Two plastic frame hoops, each 28 mm thick, stand 298 mm apart face to face on an underwater vehicle. This part ties them together at the side, and it is also where one of two people grips the vehicle to carry it.
- Fixed through each hoop by two M5 screws, 20 mm apart in height, that come in along the part's length.
- Carries half the vehicle's weight, 280 N, at its middle.
- Takes knocks from quay walls.
- Lives in sea water, with no upkeep.
- 120 a year, the same for port and starboard.

280 N in the middle of a 298 span bends the rail with 21 N m. A bar 40 high and 10 thick then sees about 8 MPa, which acetal carries easily. It also doesn't corrode and shrugs off scrapes, so it needs no finish. Flat bar in this section only has to be sawn to length, drilled in a jig and rounded along its edges. Square edges would press hard into the fingers that carry 280 N, so the four long ones are rounded to 3 mm, which leaves the stress at about 8 MPa.

Screw threads cut in the end of a 10 mm plastic bar would strip. Each end instead has two lengthwise holes of 5.5 that meet 8 mm cross holes, 16 from the end, for metal barrel nuts. The hole pattern is symmetrical, so one piece fits both sides either way round.

CAD program (build123d, mm):

```python
"""Side rail."""

import math
from build123d import *

PORT = (0, 1, 0)
BOTH = (1, -1)
CLEAR = {3: 3.4, 4: 4.5, 5: 5.5, 6: 6.6, 8: 9}  # ISO 273 medium
SINK = {3: 6.8, 4: 9, 5: 11.2, 6: 13.5}  # for ISO 10642 heads
BARREL = {5: (8, 10), 6: (10, 20)}  # diameter and length of the barrel nuts that give the plastic frame its metal threads
HOOP_X, HOOP_T = 163, 28
RAIL_T = 10
RAIL_H = 40
RAIL_EDGE = 3  # radius of the long edges, for the hand that carries the vehicle
RAIL_SCREWS = (-10, 10)
BAY = HOOP_X - HOOP_T / 2


def tan(degrees):
    return math.tan(math.radians(degrees))


def hole(at, along, d, depth, **more):
    """A drilled hole; depth is that of its full diameter."""
    return {"at": Vector(at), "along": Vector(along), "d": d, "depth": depth, **more}


def clear(at, along, m, depth, sunk=False):
    return hole(at, along, CLEAR[m], depth + 1, **({"countersink": SINK[m]} if sunk else {}))


def barrel_seat(at, along, m, reach, across, t, blind=False):
    """A screw's hole in the middle of plastic of thickness t, and the cross hole for its barrel nut. A blind one stops the nut in line with the screw."""
    centre, (d, length) = Vector(at) + Vector(along) * reach, BARREL[m]
    return [clear(at, along, m, reach + d / 2 + 2), hole(centre - Vector(across) * t / 2, across, d, (t + length) / 2 if blind else t + 1)]


def drill(holes):
    """Takes the holes out of the part that is being built."""
    tools = []
    for h in holes:
        r, mouth = h["d"] / 2, h.get("tap", h.get("ream", h["d"])) / 2
        sink = h.get("countersink", 0) / 2
        side = [(sink, 0), (mouth, sink - mouth)] if sink else [(mouth, 0)]
        side += [(mouth, h["tap_depth"]), (r, h["tap_depth"]), (r, h["depth"])] if "tap" in h else [(mouth, h["depth"])]
        point = 0 if h.get("angle") == 180 else r / tan(59)
        section = Face(Wire.make_polygon([(x, 0, z) for x, z in [(0, 0), *side, (0, h["depth"] + point)]]))
        tools.append(Plane(h["at"], z_dir=h["along"]) * Solid.revolve(section, 360, Axis.Z))
    add(tools, mode=Mode.SUBTRACT)


RAIL_HOLES = [h for s in BOTH for z in RAIL_SCREWS for h in barrel_seat((s * BAY, 0, z), (-s, 0, 0), 5, 16, PORT, RAIL_T)]
size = (2 * BAY, RAIL_T, RAIL_H)
holes = RAIL_HOLES

with BuildPart() as part:
    Box(*size)
    fillet(part.edges().filter_by(Axis.X), RAIL_EDGE)
    drill(holes)

result = part.part
```
